A robot's drive rod turns on a 40 mm pin that comes in from one side of a fork and ends just inside the far ear; this part carries that end. Measured from the rod's middle along the pin, the outer bearing's inner ring ends at 22 mm, a 50 × 72 × 8 lip seal lies at 23 to 31 mm, and the pin ends at 40 mm with an M12 thread in it. The ear runs from 35 to 70 mm. It has a 50 H7 bore, with a recess 63 mm wide and 5 mm deep outside. The ear takes up to 33 kN. The part must also clamp the bearings on the pin, although the fork's width varies. 2,000 a year.

Two jobs share one turned sleeve of 42CrMo4. Its inner end pushes on the bearing, and its outside sits in the ear. The body is 50.04 mm, a light press in the ear, and 33 kN over 50 × 30 mm gives 22 MPa there. The same diameter runs on under the lip seal, where it is induction-hardened and ground.

The bore takes the end of the pin and goes 2 mm deeper than the pin reaches. The M12 screw can therefore draw the sleeve hard against the bearing before anything else touches. Its head sits in a 22 mm counterbore, below the surface.

The first 12 mm of the bore, from 22 to 34 mm, are 40 H7, a close sliding fit on the pin. A plain bore of 40.1 mm would leave the pin 0.1 mm of play, and friction cannot hold it still: even a 12.9 screw clamps with only about 70 kN, which at a friction of 0.15 holds about 10 kN of the 33 kN, so the pin's end would knock to and fro as the load reverses. On a pin ground to g6 the seat leaves 0.01 to 0.05 mm, and a reversing load above 10 kN can still shift the end by that much. 33 kN over 40 × 12 mm gives 69 MPa in the seat. It is finished after the induction hardening, which distorts the 5 mm wall. The rest of the bore is 40.1 mm, because the press in the ear closes it a little.

The 62 mm head is 4 mm thick in a recess of 5 mm. The millimetre under it is filled with shims chosen for each fork. That takes up the fork's varying width, so tightening the screw does not bend the ears.

The part in build123d (millimetres):

```python
"""Fork sleeve."""

from collections import namedtuple
from functools import cache
from build123d import *

LEAD_IN = 0.6
PRESS = 0.04  # interference of pressed shafts and outer rings
PITCH = {3: 0.5, 4: 0.7, 5: 0.8, 6: 1, 8: 1.25, 10: 1.5, 12: 1.75, 16: 2, 20: 2.5, 24: 3}
FINE = 1.5  # pitch of locknuts, sockets and oil plugs
CORE = {3: 2.5, 4: 3.3, 5: 4.2, 6: 5, 8: 6.8, 10: 8.5, 12: 10.2, 16: 14, 24: 21}
CLEAR = {3: 3.2, 4: 4.5, 5: 5.5, 6: 6.6, 8: 9, 10: 11, 12: 13.5, 16: 17.5, 20: 24, 24: 30}
PORT_THREAD = 17
FORK_OUT = 70
Taper = namedtuple("Taper", "bore od width cone cup roller angle lean apex")
FORK_BEARING = Taper(40, 68, 19, 19, 14.5, 6.6, 13.9, 12.4, -114)  # 32008
FORK_CUP = 3
FORK_PIN_D = 50
FORK_HEAD = (62, 5)
FORK_PIN_END = 40
FORK_SHIM = 1


def turned(profile):
    """A solid of revolution about z, from corners (diameter, z)."""
    with BuildPart() as part:
        with BuildSketch(Plane.XZ):
            Polygon(*[(d / 2, z) for d, z in profile], align=None)
        revolve(axis=Axis.Z)
    return part.part


def ring(bore, d, low, high):
    return turned([(bore, low), (d, low), (d, high), (bore, high)])


@cache
def cutter(kind, d, depth):
    point = lambda across, z: [(across, z), (0, z - 0.3 * across)]
    if kind == "face":
        return ring(0, d, 0, depth)
    if kind in ("seat", "recess"):
        return turned([(0, 0), (d + 2 * LEAD_IN, 0), (d, -LEAD_IN), (d, -depth), (0, -depth)])
    if kind == "tap":
        return turned([(0, 0), (d, 0), (d, -depth), (CORE[d], -depth), *point(CORE[d], -depth - 2 * PITCH[d])])
    if kind == "port":
        return turned([(0, 0), (d, 0), (d, -PORT_THREAD), (d - FINE, -PORT_THREAD), *point(d - FINE, -depth - LEAD_IN)])
    if kind == "ream":
        return turned([(0, 0), (d, 0), *point(d, -depth - LEAD_IN)])
    return ring(0, d, -depth, 0)


def machine(cuts):
    """Takes the features out of the part that is being built."""
    if cuts:
        add([place * cutter(cut.kind, cut.d, cut.depth) for cut in cuts for place in cut.places], mode=Mode.SUBTRACT)


FORK_CONE = FORK_CUP + FORK_BEARING.width


def trunnion(under_head):
    return [(FORK_PIN_D - 1, FORK_CONE), (FORK_PIN_D + PRESS, FORK_CONE + 1), (FORK_PIN_D + PRESS, under_head), (FORK_HEAD[0], under_head), (FORK_HEAD[0], FORK_OUT - 1), (FORK_HEAD[0] - 2, FORK_OUT)]


FORK_SEAT = FORK_OUT - FORK_HEAD[1]
FORK_SLEEVE = trunnion(FORK_SEAT + FORK_SHIM)
FORK_SCREW_SEAT = FORK_OUT - 13
FORK_PIN_SEAT = 12  # length of the H7 seat for the pin's end, finished after hardening; the bore beyond it is clear of the pin
FORK_SLEEVE_BORE = [(FORK_BEARING.bore, FORK_CONE), (FORK_BEARING.bore, FORK_CONE + FORK_PIN_SEAT), (FORK_BEARING.bore + 0.1, FORK_CONE + FORK_PIN_SEAT), (FORK_BEARING.bore + 0.1, FORK_PIN_END + 2), (CLEAR[12], FORK_PIN_END + 2), (CLEAR[12], FORK_SCREW_SEAT), (22, FORK_SCREW_SEAT), (22, FORK_OUT)]
outer = FORK_SLEEVE
bore = FORK_SLEEVE_BORE
cuts = ()

with BuildPart() as part:
    add(turned([*outer, *(reversed(bore) if bore else [(0, outer[-1][1]), (0, outer[0][1])])]))
    machine(cuts)

result = part.part
```
